- Closes the tool store in the side of a machine cabinet. 1,500 a year.
- Datum: outer face of the cabinet side; centre and lower edge of the opening.
- Opening 272 wide, 556 high. The door sits flush in it.
- Turns on two upright 6 mm pins, one at each end, 126 from the centre and 7.5 behind the face. Opens 111 degrees by hand.
- Two stops on the free side, 15 behind the face, reach from 113 to 136 off centre. Two fixed tabs on the hinge side stand 17 behind it. All are 30 high, centred 78 and 293 up.
- A bought latch needs a window 22 wide, from 54 below to 11 above its axis. The axis is 315 up and 61 off centre, on the free side.
- Stored tools reach to 3.5 behind the face. Apart from stops and tabs, a band 10.5 wide along the opening's edge, and 16 wide on the hinge side, is free to 18 deep.
- Indoor workshop, wood dust.

With tools only 3.5 mm behind the face, stiffness has to come from the rim. I fold a shallow pan from 1.5 mm steel sheet, 267 x 552, which leaves 2 to 2.5 mm all round. Laser and press brake need no tool of their own.

Top, bottom and free edge have flanges 15 deep with an 8 mm return lip. The lip on the free edge lands flat on the two stops.

The hinged edge is different. Its flange swings inward as the door opens. At 15 deep its inner edge would sweep 10.6 mm from the pin's axis and hit the tabs, which stand 9.5 away. At 10 deep it sweeps 7.9, so that flange is 10 deep and has no lip. The rounded outer corner sweeps 9.4 and clears the jamb, 10 away. Fully open, the flange's inner edge lies 15 in from the opening's edge, within the 16 that is free there.

The end flanges have 6.1 mm holes for the pins. The lip's bend starts only 1.45 mm from them and would pull a finished hole oval, so the laser cuts them at 4 mm and they are drilled to 6.1 after folding. The end flanges' bends stop short of the side lips, so that a punch can fold them last. Flange and lip reach on to the corners, and at the free edge the lips are mitred with a narrow slit.

The model, in CadQuery:

```python
"""Door. A shallow pan with a return lip on all but its hinged edge: its face is x = 0, its lower edge z = 0."""

import cadquery as cq
from math import cos, pi

SIDES = (1, -1)
RIGHT = (1, 0, 0)
CAB_X = 186
THIN = 1.5
SILL_Z = 83
HEADER_Z = 639
DOOR_Y = 133.5
DOOR_GAP = 2
DOOR_DEPTH = 15
DOOR_HINGE_DEPTH = 10
DOOR_LIP = 8  # as wide as the brake's punch allows
DOOR_Z, DOOR_H = SILL_Z + DOOR_GAP, HEADER_Z - SILL_Z - 2 * DOOR_GAP
PIVOT_X = 178.5
PIVOT_Y = 126
PIVOT_D = 6
LATCH_Y = -61
LATCH_Z = 398
LATCH_CUTOUT = (-11, 11, -54, 11)  # about its axis


def block(x0, x1, y0, y1, z0, z1):
    corner = (min(x0, x1), min(y0, y1), min(z0, z1))
    return cq.Workplane("XY", origin=corner).box(abs(x1 - x0), abs(y1 - y0), abs(z1 - z0), centered=False)


fold, slit = 2 * THIN, 0.5
relief, between_lips = fold + slit, DOOR_Y - DOOR_LIP - THIN

# the face and the sides, open at the back between the lip and the hinged edge
sides = (
    block(-DOOR_DEPTH, 0, -DOOR_Y, DOOR_Y, relief, DOOR_H / 2)
    .edges("|Z")
    .fillet(fold)
    .cut(
        block(THIN - DOOR_DEPTH, -THIN, THIN - DOOR_Y, DOOR_Y - THIN, relief, DOOR_H / 2)
        .edges("|Z")
        .fillet(fold - THIN)
    )
    .cut(block(-DOOR_DEPTH, -DOOR_HINGE_DEPTH, DOOR_LIP - DOOR_Y, DOOR_Y, relief, DOOR_H / 2))
)

# the end flange is folded last, by a punch that passes between the sides; it and the face reach on to close the corners
flange = (
    block(-DOOR_DEPTH, 0, -between_lips, between_lips, 0, DOOR_LIP)
    .edges("|Y and <Z")
    .fillet(fold)
    .cut(
        block(THIN - DOOR_DEPTH, -THIN, -between_lips, between_lips, THIN, DOOR_LIP)
        .edges("|Y and <Z")
        .fillet(fold - THIN)
    )
)
lip_y = DOOR_Y - relief
lip = (
    block(-DOOR_DEPTH, -relief, -lip_y, lip_y, 0, DOOR_LIP)
    .edges("<X and <Z")
    .fillet(fold)
    .cut(
        block(THIN - DOOR_DEPTH, -relief, -lip_y, lip_y, THIN, DOOR_LIP)
        .edges("<X and <Z")
        .fillet(fold - THIN)
    )
)
door = sides.union(flange).union(lip)
door = door.union(block(relief - DOOR_DEPTH, -relief, -DOOR_Y, DOOR_Y, 0, THIN))
for side in SIDES:
    door = door.union(block(-THIN, 0, side * (between_lips + THIN), side * (DOOR_Y - fold), 1, relief))

mitre = cq.Plane(origin=(-DOOR_DEPTH, -DOOR_Y, 0), xDir=(0, 1, 1), normal=RIGHT)
mitre_start, mitre_end = (fold + relief) * cos(pi / 4), 2 * DOOR_LIP
door = door.cut(
    cq.Workplane(mitre)
    .center((mitre_start + mitre_end) / 2, 0)
    .rect(mitre_end - mitre_start, 2 * slit * cos(pi / 4))
    .extrude(THIN)
)
door = door.cut(
    cq.Workplane("XY", origin=(PIVOT_X - CAB_X, PIVOT_Y, 0)).circle((PIVOT_D + 0.1) / 2).extrude(THIN)
)
door = door.union(door.mirror("XY", (0, 0, DOOR_H / 2)))

y0, y1, z0, z1 = LATCH_CUTOUT
latch_z = LATCH_Z - DOOR_Z
door = door.cut(block(-THIN, 0, LATCH_Y + y0, LATCH_Y + y1, latch_z + z0, latch_z + z1))

result = door
```
